Design a forearm with a rigid hand for a small desk robot. It turns by hand at the elbow, 95° either way, and stays put by friction. Measure from the elbow's axis, at the middle of the joint, in mm. The upper arm's fork has a slot 7.4 wide, from 3.9 on the body's side to 3.5 on the outer side. The forearm is pressed on the outer face with 18 N by an M2 screw along the axis. The fork's cheeks end in a 7.5 radius about the axis, its front and back faces lie 7.5 either side of it, and the slot's closed end is 11.4 above it. The hand holds a 10 g paper flag on a 5 mm stick, 34 from the elbow, so 0.0033 N m. It may reach at most 50. Pupils handle it, indoors. The same piece must fit both arms; we need 200 a year.

A single PLA print does this, with a tongue at one end and two fixed fingers at the other. It lies flat on its side, so layers run along the fingers, with light support under the tongue.

The tongue is 7 mm thick, which leaves 0.4 mm in the slot, and its end has a 7.5 mm radius like the cheeks. A 2.2 mm hole takes the screw. The wide face gives friction a mean radius of about 5 mm: 18 N × 0.28 × 5 mm = 0.025 N m, well above the flag's 0.0033.

The cuff begins 8.2 mm from the axis, 0.7 mm clear of the cheeks. It is 16.6 mm thick. At 95° its edge would strike the upper arm's face, but the 2.4 mm rounding lets it pass by about 0.15 mm.

The fingers form a notch of about 31°. A 5 mm stick pushed into it sits 34 mm from the elbow, with no moving part; its grip is to be tested.

The part in build123d (millimetres):

```python
"""Forearm."""

from build123d import *

LEAD_IN = 0.4
CLEAR_D = 2.4
ARM_T = 15
TONGUE_T, FOREARM_T, FOREARM_ROUND, CUFF = 7, 16.6, 2.4, 8.2
CLAW = [(-10, CUFF, 3.9), (10, CUFF, 3.9), (3.6, 23.4, 12), (8.2, 32.6, 11), (5.8, 40.2, 4.4), (-0.7, 41.6, 2.7), (1, 25.6, 2.2),
        (-9, 38.6, 2.6), (-9.2, 29.6, 2.7), (-3.6, 25, 6.5)]


def rounded_outline(corners, plane=Plane.XY):
    """A sketch through corners (u, v) or (u, v, radius)."""
    with BuildSketch(plane) as sketch:
        with BuildLine():
            Polyline(*[c[:2] for c in corners], close=True)
        make_face()
        for u, v, radius in (c for c in corners if len(c) == 3):
            fillet(sketch.vertices().sort_by_distance((u, v, 0))[0], radius)
    return sketch.sketch


half = ARM_T / 2
with BuildPart() as forearm:
    extrude(rounded_outline([(x, -reach, r) for x, reach, r in CLAW], Plane.XZ), FOREARM_T / 2, both=True)
    fillet(forearm.faces().filter_by(Plane.XZ).edges(), FOREARM_ROUND)
    with BuildPart() as tongue:
        with BuildSketch(Plane.YZ):
            with BuildLine():
                ThreePointArc((-half, 0), (0, half), (half, 0))
                Polyline((half, 0), (half - 1, -CUFF - 3), (1 - half, -CUFF - 3), (-half, 0))
            make_face()
        extrude(amount=TONGUE_T / 2, both=True)
        chamfer(tongue.faces().filter_by(Plane.YZ).edges(), LEAD_IN)
    with Locations(Plane.YZ):
        Cylinder(CLEAR_D / 2 - 0.1, TONGUE_T, mode=Mode.SUBTRACT)

result = forearm.part
```
